The elbow housing of a robot arm is open at the rear, where its cables turn back in a loop before they enter the forearm. This part closes that end.

Datum: the housing's flat rear face and the forearm's axis, which is square to it.

- The rear face is 98 mm wide. It reaches 46.5 mm above the axis and 59 mm below. Its underside rises toward the rear at 38°. The side edges are bevelled, 13.5 mm at the top and about 11 mm below; the outside should run on smoothly.
- M4 threads at ±33 mm across, ±31 mm up and down.
- Cable loop: four 3 mm cables reach 21 mm behind the face. They need to shift freely to 30 mm, within 60 × 30 mm.
- Length limit: 55 mm behind the face.
- It is the first thing to hit a fence when the arm swings. IP54, with sealant in the joint.
- 200 needed a year.

This piece gets knocked, so it is solid metal: 6061-T6, milled from both sides, from the front and for its screw holes.

Outside, it carries on the housing's lines. The top curves over at R46.5 round a centre on the joint face and meets the sloping underside, so the cap is 46.5 mm long. The side bevels stay at 13.5 mm round the curve.

The hollow has two steps. The first is 24 mm deep and cross-shaped, 82 × 42 mm plus 47 × 68 mm. The second, 66 × 36 mm, goes to 35 mm and gives the cables the 30 mm they need with 5 mm spare. Inside corners are R6.5, which a long cutter can reach. Behind the deep part at least 7 mm of metal remains for knocks.

The four M4 × 30 screws sit in deep counterbores and clamp 23 mm. Their heads lie below the surface, where they can't catch.

CAD program (build123d, mm):

```python
"""Elbow cap.

The origin lies on the elbow's own axis, midway across: the joint face is at y = 77.5 and the forearm's axis at z = 47. +y points to the rear, z up.
"""

import math
from typing import NamedTuple
from build123d import *

ELBOW_OFFSET = 47  # from the elbow's axis up to the forearm's, which is AXIS_4 below
PITCH = {2.5: 0.45, 3: 0.5, 4: 0.7, 5: 0.8, 6: 1.0, 8: 1.0}  # 8 stands for the fine thread M8 x 1
CLEARANCE = {2.5: 2.9, 3: 3.4, 4: 4.5, 5: 5.5, 6: 6.6}
COUNTERBORE = {2.5: 5, 3: 6, 4: 8, 5: 10, 6: 12}
SUNK_HEAD = 2.24  # ISO 10642: head over thread diameter
DRILL_POINT = 140
SLOT = (1, 1)  # travel each way in a slot for adjustment; this part has none
ELBOW_HALF, ELBOW_R, ELBOW_REAR, BELLY_R, ELBOW_CHAMFER = 49, 46.5, 77.5, 57, (7, 13.5)
CAP_SCREW_AT = (33, 31)
CHAMBER_HALF = 44
SLOT_HALF = 23.5
ELBOW_TOP = ELBOW_OFFSET + ELBOW_R
PLANES = {"x": Plane.YZ, "y": Plane.XZ, "z": Plane.XY}
WAYS = {"x": Vector(1, 0, 0), "y": Vector(0, 1, 0), "z": Vector(0, 0, 1)}
ADD, CUT, KEEP = Mode.ADD, Mode.SUBTRACT, Mode.INTERSECT
FAR = 450
DRILLED = []  # a list of the holes drilled


def tan(degrees):
    return math.tan(math.radians(degrees))


def polar(radius, degrees, centre=(0, 0)):
    return (centre[0] + radius * math.cos(math.radians(degrees)), centre[1] + radius * math.sin(math.radians(degrees)))


def corners_of(u, v, centre=(0, 0)):
    return [(centre[0] + a * u, centre[1] + b * v) for a, b in ((1, 1), (-1, 1), (-1, -1), (1, -1))]


def spot(axis, level, at=(0, 0)):
    """The point at a level along an axis; at holds the other two coordinates, in the order x, y, z."""
    return PLANES[axis].from_local_coords(at) + WAYS[axis] * level


def on(axis, level, at=(0, 0), side=1, turn=0):
    """The place of a part whose own z points along an axis, to that side."""
    return Plane(spot(axis, level, at), PLANES[axis].from_local_coords(polar(1, turn)), WAYS[axis] * side).location


def rect(u0, u1, v0, v1, radius=0):
    with BuildSketch() as sketch:
        with Locations(((u0 + u1) / 2, (v0 + v1) / 2)):
            RectangleRounded(abs(u1 - u0), abs(v1 - v0), radius) if radius else Rectangle(abs(u1 - u0), abs(v1 - v0))
    return sketch.sketch


def centred(width, height, centre=(0, 0), radius=0):
    return rect(centre[0] - width / 2, centre[0] + width / 2, centre[1] - height / 2, centre[1] + height / 2, radius)


def outline(*points):
    with BuildSketch() as sketch:
        with BuildLine():
            Polyline(*points, close=True)
        make_face()
    return sketch.sketch


def wrap(*circles):
    """What a string round these circles (u, v, radius; anticlockwise; radius 0 for a corner) encloses."""
    pairs = list(zip(circles, circles[1:] + circles[:1]))
    normals = [math.degrees(math.atan2(b[1] - a[1], b[0] - a[0]) - math.acos((a[2] - b[2]) / math.dist(a[:2], b[:2]))) for a, b in pairs]
    with BuildSketch() as sketch:
        with BuildLine():
            for (a, b), here, then in zip(pairs, normals, normals[1:] + normals[:1]):
                Line(polar(a[2], here, a), polar(b[2], here, b))
                if b[2]:
                    ThreePointArc(*(polar(b[2], here + (then - here) % 360 * f, b) for f in (0, 0.5, 1)))
        make_face()
    return sketch.sketch


def blended(shape, inside=0, outside=0):
    """The sketch with its sharp inside and outside corners rounded."""
    face = shape.faces()[0]
    for radius, convex in ((inside, False), (outside, True)):
        chosen = []
        for vertex in face.vertices() if radius else []:
            p = Vector(vertex)
            away = [e.tangent_at(end) * way for e in face.edges() for end, way in ((0, 1), (1, -1)) if (e.position_at(end) - p).length < 1e-4]
            if (middle := away[0] + away[1]).length > 0.05 and face.is_inside(p + middle.normalized() * 0.05) == convex:
                chosen.append(vertex)
        face = face.fillet_2d(radius, chosen) if chosen else face
    return Sketch([face])


def slot(centre, degrees, travel, radius):
    """The room for a round that slides back and forth along a heading."""
    back, forth = travel
    return wrap((*polar(-back, degrees, centre), radius), (*polar(forth, degrees, centre), radius))


def slab(axis, start, end, sketch, mode=ADD):
    """Extrudes a sketch between two levels of an axis."""
    low, high = sorted((start, end))
    return extrude(Pos(WAYS[axis] * low) * (PLANES[axis] * sketch), amount=high - low, dir=WAYS[axis], mode=mode)


class Hole(NamedTuple):
    at: Vector
    way: Vector  # into the piece
    d: float
    depth: float
    through: bool = False
    thread: float = 0  # nominal diameter
    thread_depth: float = 0
    reamed: bool = False
    counterbore: tuple = ()  # diameter, depth
    countersink: float = 0
    flat: bool = False  # its floor


def drill(*holes):
    tools = []
    for hole in holes:
        r = hole.d / 2
        section = [(r, hole.depth), (0, hole.depth + (0 if hole.through or hole.flat else r / tan(DRILL_POINT / 2)))]
        if hole.thread:
            section = [(hole.thread / 2, 0), (hole.thread / 2, hole.thread_depth), *([(0, hole.depth)] if hole.through else [(r, hole.thread_depth), *section])]
        elif hole.counterbore:
            wide, deep = hole.counterbore
            head = [(hole.countersink / 2, deep), (r, deep + hole.countersink / 2 - r)] if hole.countersink else [(r, deep)]
            section = [(wide / 2, 0), *([] if wide == hole.countersink else [(wide / 2, deep)]), *head, *section]
        else:
            section = [*([(hole.countersink / 2, 0), (r, hole.countersink / 2 - r)] if hole.countersink else [(r, 0)]), *section]
        across = Plane(hole.at, z_dir=hole.way).x_dir
        tools.append(Solid.revolve((Plane(hole.at, across, across.cross(hole.way)) * outline((0, 0), *section)).faces()[0], 360, Axis(hole.at, hole.way)))
    add(tools, mode=CUT)
    DRILLED.extend(holes)


def thread_hole(at, way, size, engaged, through=0):
    """A tapped hole for a screw that enters it so far; through: the wall, if it is tapped right through."""
    depth = round(engaged + 1.5 * PITCH[size] + 0.3, 1)
    return Hole(at, way, size - PITCH[size], through or round(depth + 1.5 * PITCH[size] + 0.5, 1), bool(through), size, through or depth)


class Screws(NamedTuple):
    """A set of screws along an axis: the level that the heads bear on, the side that they are driven from, and how much they clamp."""

    axis: str
    level: float
    side: int
    points: list
    size: float
    length: float
    grip: float
    sunk: bool = False
    button: bool = False

    @property
    def name(self):
        return f"{'ISO10642' if self.sunk else 'ISO7380' if self.button else 'ISO4762'} M{self.size:g}x{self.length:g}"

    def places(self, *frames):
        return [frame * on(self.axis, self.level, p, self.side) for frame in frames for p in self.points]

    def mirrored(self):
        return self._replace(level=-self.level, side=-self.side)

    def clear(self, recess=0, wall=0, wide=0):
        """Their holes in the piece that they clamp, with the heads recessed so far."""
        sink = SUNK_HEAD * self.size if self.sunk else 0
        bore = (wide or COUNTERBORE[self.size], recess) if recess else ()
        way = WAYS[self.axis] * -self.side
        drill(*(Hole(spot(self.axis, self.level, p) - way * recess, way, CLEARANCE[self.size], (wall or self.grip) + recess, True, counterbore=bore, countersink=sink) for p in self.points))

    def slots(self, degrees, travel=SLOT):
        """Slots in the piece that they clamp, along a heading."""
        for p in self.points:
            slab(self.axis, self.level, self.level - self.side * self.grip, slot(p, degrees, travel, CLEARANCE[self.size] / 2), CUT)

    def tap(self, through=0):
        """Their threads in the piece that they hold."""
        way = WAYS[self.axis] * -self.side
        drill(*(thread_hole(spot(self.axis, self.level, p) + way * self.grip, way, self.size, self.length - self.grip, through) for p in self.points))


AXIS_4 = (0, ELBOW_OFFSET)
CAP_SCREWS = Screws("y", ELBOW_REAR + 23, 1, corners_of(*CAP_SCREW_AT, AXIS_4), 4, 30, 23)


def elbow_skin(start, end):
    """The elbow between two levels along the forearm: a side profile whose chamfer grows toward the rear."""
    small, large = ELBOW_CHAMFER
    grow, corner = large + 2, 3
    side_face = ((ELBOW_REAR, ELBOW_OFFSET, ELBOW_R - large), (small - BELLY_R + corner, ELBOW_TOP - small - corner, corner), (0, 0, BELLY_R - small))
    with BuildPart() as chamfered:
        slab("x", -ELBOW_HALF, ELBOW_HALF, wrap(*((y, z, radius + grow) for y, z, radius in side_face)))
        chamfer(chamfered.edges().group_by(Axis.X)[0] + chamfered.edges().group_by(Axis.X)[-1], grow)
    slab("x", -ELBOW_HALF, ELBOW_HALF, wrap((ELBOW_REAR, ELBOW_OFFSET, ELBOW_R), (-BELLY_R, ELBOW_TOP, 0), (0, 0, BELLY_R)) & rect(start, end, -FAR, FAR))
    add(chamfered.part, mode=KEEP)


with BuildPart() as cap:
    elbow_skin(ELBOW_REAR, FAR)
    slab("y", ELBOW_REAR, ELBOW_REAR + 24, blended(centred(2 * CHAMBER_HALF - 6, 42, AXIS_4) + centred(2 * SLOT_HALF, 68, AXIS_4), outside=6.5), CUT)
    slab("y", ELBOW_REAR, ELBOW_REAR + 35, centred(66, 36, AXIS_4, 6.5), CUT)
    CAP_SCREWS.clear(recess=16)

result = cap.part
```
